This is the curved nose cover of a round robot vacuum cleaner. It takes the knocks, and infrared sensors look out through it. The robot weighs 2.15 kg with a full bin and hits furniture at 0.3 m/s.

Datum: body axis and top face, depths downward. The upper shell ends above the cover at depth 9.2, radius 135.6 mm, and offers four screw bosses at radius 127.5, 13.5° and 75.25° each side of the nose. A sensor carrier, its top at depth 11.2, hangs on the same 2.6 mm screws. Below, the chassis has a radius of 136.5 mm and meets the shell at depth 55. The shell's opening spans the whole front half. Sensor faces reach radius 134 between depths 17 and 33, up to 85° each side. The body may not exceed 310 mm across. We need 200,000 a year.

Each knock brings ½ × 2.15 × 0.3² = 0.1 J, again and again, and the sensors must see through. Infrared-passing PC is tough and does both.

The cover is a half ring, moulded in one piece. Its wall is 3.2 mm thick and runs from radius 137.6 mm at the top to 140 near the foot. That 3° taper releases it from the mould, keeps it proud of shell and chassis so that it is struck first, and leaves about 1 mm before the sensors.

A flange 2 mm thick reaches inward at the top to radius 123.2. It lies between the shell's bosses and the sensor carrier, with four holes of 2.9 mm, so no screw shows. The foot ends at depth 56.5, covers the joint between shell and chassis, and is rounded by 1.8 mm. Both ends turn inward to close the gap to the shell.

The model, in CadQuery:

```python
"""Front band, the nose cover. It is drawn upside down: z is the depth below the robot's top face, the body axis is Z, and the nose points to -y."""

import math
import cadquery as cq

SEAM = 55
RIM_R = 136.5
WALL = 2.8
DRAFT = 1
SHOULDER_R, SHELL_TOP_R = 7.5, 135.6
BAND_R, BAND_TOP_R, BAND_T, BAND_TOP, BAND_FOOT, BAND_END = 140, 137.6, 3.2, 9.2, 56.5, -0.6
FLANGE_R, BAND_SCREW_R, BAND_SCREWS = 123.2, 127.5, (-14.75, -76.5, -103.5, -165.25)


def polar(radius, angle):
    return radius * math.cos(math.radians(angle)), radius * math.sin(math.radians(angle))


def turned(points):
    """A profile of (radius, z) points, revolved about Z."""
    return cq.Workplane("XZ").polyline(points).close().revolve(360, (0, 0, 0), (0, 1, 0))


def across(points):
    """A profile of (y, z) points, extruded over the full width of the band."""
    return cq.Workplane("YZ").polyline(points).close().extrude(BAND_R + 5, both=True)


SHELL_R = lambda z: SHELL_TOP_R + (RIM_R - SHELL_TOP_R) * (z - SHOULDER_R) / (SEAM - SHOULDER_R)
BAND_OUTER = lambda z: BAND_TOP_R + (BAND_R - BAND_TOP_R) * (z - BAND_TOP) / (BAND_FOOT - 2 - BAND_TOP)

top, foot = BAND_TOP, BAND_FOOT
lean = math.tan(math.radians(DRAFT))

band = turned([(FLANGE_R, top), (BAND_OUTER(top), top), (BAND_OUTER(foot), foot), (BAND_OUTER(foot) - BAND_T, foot), (BAND_OUTER(top + 2) - BAND_T, top + 2), (FLANGE_R, top + 2)])
band = band.faces(">Z").edges(cq.selectors.RadiusNthSelector(-1)).fillet(1.8)
band = band.faces("<Z").edges(cq.selectors.RadiusNthSelector(-1)).fillet(1.2)

# returns that close its ends
returns = turned([(SHELL_R(top) - WALL, top + 1), (BAND_OUTER(top) - 1, top + 1), (BAND_OUTER(SEAM - 2.4) - 1, SEAM - 2.4), (SHELL_R(SEAM) - WALL, SEAM - 2.4)])
rise = lean * (SEAM - top)
returns = returns.intersect(across([(BAND_END - 3.4, top), (BAND_END + 2, top), (BAND_END + 2 - rise, SEAM), (BAND_END - 3.4 + rise, SEAM)]))

front = across([(-BAND_R - 5, top), (BAND_END - lean * (foot - top), top), (BAND_END, foot), (-BAND_R - 5, foot)])
screws = (
    cq.Workplane("XY", origin=(0, 0, top))
    .pushPoints([polar(BAND_SCREW_R, angle) for angle in BAND_SCREWS])
    .circle(2.9 / 2)
    .extrude(2)
)

result = band.union(returns).intersect(front).cut(screws)
```
